Throwaway end of a 100 to 1000 µL pipette, and the only piece the sample touches. It is pushed on from a rack, used once and pushed off. We supply one with each pipette, 50,000 a year.

The pipette's nose is Ø6.8 at its end and widens by 0.07 mm per mm for 13 mm. A push of up to 30 N should seat the tip 9 mm up the nose and make it airtight. All of 1000 µL, with some air above, must stay below the nose's end. A sleeve round the nose, Ø8.0 inside and Ø10.2 outside, comes down to strip the tip and needs a rim to bear on. In the rack the tip hangs in a hole that passes anything under Ø7.9. The user must see the liquid and set the end against the wall of a narrow tube.

I give the socket the nose's own taper, 7.4 at the mouth, so it wedges along its length. Seated 9 mm deep, the bore is 0.03 under the nose's size. That stretches the wall by 0.4%: enough to seal, and released after about half a millimetre of push.

The collar is Ø8.8 and 10 long. Its rim reaches 0.4 a side beyond the sleeve's bore, and its foot, 8.4 across, hangs on the rack. Below it the body starts at 7.8 and passes the hole.

The tip is 76 long. Below the nose it holds about 1,380 µL, so a full charge stops some 11 mm short of it. The last 19 mm narrow from 5.2 to 1.6 outside, with a 0.8 hole.

Medical polypropylene is clear enough at a 0.6 mm wall, sheds water and moulds well that thin. One polished core pin forms the whole inside, and the gate is at the collar's rim, away from sample and seal.

The model, in OpenSCAD:

```openscad
// Tip.

$fn = 96;

CONE_TAPER = 0.07;
CONE_SEAT = 13;
TIP_L = 76;
TIP_BORE = 7.4;
COLLAR_D = 8.8;
COLLAR_H = 10;
LIP_H = 1;
TIP_WALL = 0.6;
TIP_HOLE = 0.8;
TIP_BODY = [[7.8, COLLAR_H], [7.4, 28], [6.8, 43], [5.2, 57], [1.6, TIP_L]];  // diameter, depth

eps = 0.01;

// Tapered socket and liquid space of the tip.
module tip_room() {
    rotate_extrude()
        polygon([
            [0, eps],
            [TIP_BORE / 2, eps],
            [TIP_BORE / 2, 0],
            [(TIP_BORE - CONE_TAPER * CONE_SEAT) / 2, -CONE_SEAT],
            for (i = [1 : len(TIP_BODY) - 2])
                [TIP_BODY[i][0] / 2 - TIP_WALL, -TIP_BODY[i][1]],
            [TIP_HOLE / 2, -TIP_L],
            [TIP_HOLE / 2, -TIP_L - eps],
            [0, -TIP_L - eps]
        ]);
}

r = COLLAR_D / 2;

module tip() {
    difference() {
        rotate_extrude()
            polygon([
                [0, 0],
                [r, 0],
                [r, -LIP_H],
                [r - 0.1, -LIP_H],
                [r - 0.19, -COLLAR_H],
                for (p = TIP_BODY) [p[0] / 2, -p[1]],
                [0, -TIP_L]
            ]);
        tip_room();
    }
}

tip();
```
